An electric fly swatter of up to 350 g hangs by its tail from a hook up to 8 mm thick, and this part connects the two. Inside the handle a 5 mm boss stands 9 mm from the end face, with 3 mm of height free round it between two fixed faces; two 2.9 mm holes, 12.2 mm apart, lead out through the end wall. The part is dropped over the boss before the handle is closed, must not hurt or rattle when the swatter is swung, and is needed 100,000 times a year.

The load is small: 3.4 N on two strands of 2.8 mm cord is 3.4 / 12.3 = 0.28 MPa. Softness matters more, so the loop is moulded in TPE, which bends aside in the hand and does not knock.

Both strands run into one flat eye, 17 x 8.5 x 3 mm, with a 5.3 mm hole for the boss. The eye fills the height between the two fixed faces. It is wider than the pair of holes, so it cannot follow the cord out, and no knot or clip is needed.

With 2.8 mm strands at 12.2 mm the loop is 9.4 mm wide inside, enough for the 8 mm hook. It reaches 50.5 mm beyond the handle, so the hook is easy to find.

The cord is round, and the mould parts along its middle. The gate is on the eye, out of sight.

The part in CadQuery (millimetres):

```python
"""Loop. The origin is the eye that the tail boss passes through."""

import cadquery as cq

SLIP = 0.15  # a side, where moulded pieces locate each other
BOSS_D = 5
HANDLE_L = 251.5
LOOP_L, LOOP_W, CORD_D, EYE_T = 50.5, 15, 2.8, 3
PIVOT_HEIGHT = HANDLE_L + LOOP_L
TAIL_SCREW = (0, -242.5)

half = (LOOP_W - CORD_D) / 2
turn = -PIVOT_HEIGHT - TAIL_SCREW[1] + LOOP_W / 2

path = (
    cq.Workplane("XY")
    .moveTo(-half, 0)
    .lineTo(-half, turn)
    .threePointArc((0, turn - half), (half, turn))
    .lineTo(half, 0)
)
cord = cq.Workplane("XZ").center(-half, 0).circle(CORD_D / 2).sweep(path)

eye = (
    cq.Workplane("XY")
    .box(LOOP_W + 2, BOSS_D + 3.5, EYE_T)
    .edges("|Z")
    .fillet(1)
    .faces(">Z")
    .workplane(origin=(0, 0, 0))
    .hole(BOSS_D + 2 * SLIP)
)

result = eye.union(cord)
```
